A small double-acting air cylinder has an oval bore that opens downward onto a flat steel face. Something must close that mouth, seal round the rod and stop the piston. Datum: centre of the steel face, z up, mm.

- Seat in the cylinder: oval, 28.4 x 17.4 (ends of radius 8.7), 4 deep. Above it the bore narrows to 27 x 16.
- Rod: 5.97, sliding through the centre. Its seal is a four-lobed ring, 6 x 1.5.
- Static seal round the outside: O-ring, 1 mm cord.
- Piston: its 12 mm round foot lands at z = 2.6 with up to 302 N; the wider disc stays above z = 4.1.
- Air enters at both ends of the oval, at about z = 3.
- Steel face: two 2.2 holes at (±9.5, 0), 1.5 deep, for clocking.
- 8 bar, 5 to 90 °C, greased. Yearly need: 6,000.

The steel face backs this part, so it carries little but compression and can be plastic. I mould it in acetal.

Both seal seats are open at the bottom: a step 1.5 high round the outside, and an 8.5 mm pocket 1.8 deep round the rod. The steel face shuts them, so the mould needs no side cores. The parting line runs at the lip, clear of both seats.

The body is 2.6 thick, where the piston must stop. Only 0.8 mm covers the rod seal, but the 12 mm foot reaches past that pocket: 302 N on the ring from 8.5 to 12 mm is about 5 MPa.

Two ribs on the straight sides rise to z = 3.9, just under the seat's shoulder, and keep the cover down. They leave the ends open for air. Two 2 mm pegs clock it. A flat 0.4 deep on one end of the lip keeps the gate's vestige off the seat wall.

The part in CadQuery (millimetres):

```python
"""Cylinder cover. Closes the bore and stops the piston; the housing backs it and shuts both of its seal seats."""

import cadquery as cq

WIDTH = 26
BORE_SPAN = 11
COVER_R, COVER_SEAT, COVER_T, COVER_PLAY = 8.7, 4, 2.6, 0.15  # the seat is deeper than the cover, and lets the air in below the bore
COVER_RIB_W, COVER_RIB_PLAY = 1.25, 0.1  # two ribs reach up to the seat's shoulder
GATE_FLAT = 0.4  # on one end of the cover's lip; the gate's vestige stands on it, clear of the seat
COVER_PEGS = [(-9.5, 0), (9.5, 0)]  # clock the cover on the housing
PEG_D = 2
PEG_H = 1.2
ROD_D = 6
ROD_CLEAR_D = 6.3
GATE_X = BORE_SPAN / 2 + COVER_R - COVER_PLAY - GATE_FLAT
ROD_GLAND = 1.25
ROD_GROOVE = 1.8
COVER_GLAND = 0.75
COVER_GROOVE = 1.5


def oval(radius, z, height):
    """The bore's outline, at any radius, raised from z."""
    return (
        cq.Workplane("XY", origin=(0, 0, z))
        .slot2D(BORE_SPAN + 2 * radius, 2 * radius)
        .extrude(height)
    )


lip = oval(COVER_R - COVER_PLAY, COVER_GROOVE, COVER_T - COVER_GROOVE).cut(
    cq.Workplane("XY", origin=(GATE_X, 0, 0)).box(COVER_R, WIDTH, COVER_SEAT, centered=(False, True, False))
)

# Ribs along the straight sides keep it down, and leave the ends open for the air
ribs = (
    cq.Workplane("XY", origin=(0, 0, COVER_T))
    .rarray(1, 2 * (COVER_R - COVER_PLAY) - COVER_RIB_W, 1, 2)
    .rect(BORE_SPAN, COVER_RIB_W)
    .extrude(COVER_SEAT - COVER_RIB_PLAY - COVER_T)
)

pegs = cq.Workplane("XY").pushPoints(COVER_PEGS).circle(PEG_D / 2).extrude(-PEG_H)

rod_hole = cq.Workplane("XY").circle(ROD_CLEAR_D / 2).extrude(COVER_SEAT)
rod_groove = cq.Workplane("XY").circle(ROD_D / 2 + ROD_GLAND).extrude(ROD_GROOVE)

cover = (
    oval(COVER_R - COVER_GLAND, 0, COVER_GROOVE)
    .union(lip)
    .union(ribs)
    .union(pegs)
    .cut(rod_hole)
    .cut(rod_groove)
)

result = cover
```
